A grinder starts when a portafilter's bowl pushes this slide 1 mm back on to a sealed switch. Taking the switch's front face as datum, the bowl meets the slide 14.2 mm in front of it; the guide, a window of 22.4 × 11.4 mm, reaches from 10.7 to 3.7 mm in front, with 27 mm of width behind it. The plunger stands 1.6 mm out of the switch, 2.5 mm right of the window's centre and 2.5 mm below, and may be pressed in by 1 mm at most. The switch's case is 19.8 mm wide, centred on the window, and reaches from 5.7 mm below the window's centre to 0.7 mm above it. A return spring, 4.2 mm outside and 3.2 mm inside, bears on the switch 3.5 mm left of the centre and 1.3 mm below; it is 12.2 mm long at rest and pushes with 7 N. Hard shoves and coffee dust are normal, and we need 60,000 a year.

Acetal slides dry on other plastics, and the shape suits a simple injection mould parted at the ears.

The slide is a cap of 22 × 11 mm, open to the back, with about 0.2 mm of play a side in the window. Ears 26 mm wide catch behind the guide and hold the cap against the spring.

A hard shove must not reach the plunger. The cap's rim therefore stands 1 mm from the switch's case at rest and stops on it. Inside, a rib ends 0.7 mm short of the rim. At the stop it has pressed the plunger by 1.6 − 0.7 = 0.9 mm, just under its limit.

The front wall is 2 mm thick, which leaves the spring its 12.2 mm. A 2.8 mm peg keeps the spring in place.

The part in OpenSCAD (millimetres):

```openscad
// Actuator. z = 0 is the cap's front face, at rest 14.2 in front of the switch; x points right, y down and z to the back.
// Its ears rest on the back of the guide, and its rim meets the switch's case.

$fn = 96;

DRAFT = 0.6;

ACTUATOR_EARS = 10.5;
DOSE_TRAVEL = 1;
ACTUATOR_SPRING = [-3.5, 1.3];
ACTUATOR_COIL = [4.2, 0.5, 12.2];

rim = 2 + ACTUATOR_COIL[2] - DOSE_TRAVEL;
eps = 0.01;

// How far a drafted wall leans in over a height h.
function lean(h) = h * tan(DRAFT);

// A w by l block with corners of radius r at z = 0, narrowing upwards; it runs on below z = 0 by under.
module rounded(w, l, r, h, under = 0) {
    hull()
        for (x = [-1, 1], y = [-1, 1])
            translate([x * (w / 2 - r), y * (l / 2 - r), -under])
                cylinder(h = h + under, r1 = r + lean(under), r2 = r - lean(h));
}

// The same with sharp corners.
module block(w, l, h, under = 0) {
    base = [w, l] + 2 * lean(under) * [1, 1];
    top = [w, l] - 2 * lean(h) * [1, 1];
    translate([0, 0, -under])
        linear_extrude(height = h + under, scale = [top[0] / base[0], top[1] / base[1]])
            square(base, center = true);
}

// Places a part on the rim, facing the front.
module from_rim() {
    translate([0, 0, rim]) mirror([0, 0, 1]) children();
}

module body() {
    from_rim() rounded(22, 11, 1, rim);
}

module ears() {
    translate([0, 0, ACTUATOR_EARS]) rounded(26, 10, 1, 2);
}

module pocket() {
    from_rim() rounded(18.6, 7.6, 0.5, rim - 2, under = eps);
}

// presses the plunger 0.9 of its 1
module rib() {
    translate([2.5, 2.7, 2]) block(2, 3, rim - 0.7 - 2, under = eps);
}

module post() {
    translate([ACTUATOR_SPRING[0], ACTUATOR_SPRING[1], 2 - eps])
        cylinder(h = 3 + eps, r1 = 2.8 / 2 + lean(eps), r2 = 2.8 / 2 - lean(3));
}

union() {
    difference() {
        union() {
            body();
            ears();
        }
        pocket();
    }
    rib();
    post();
}
```
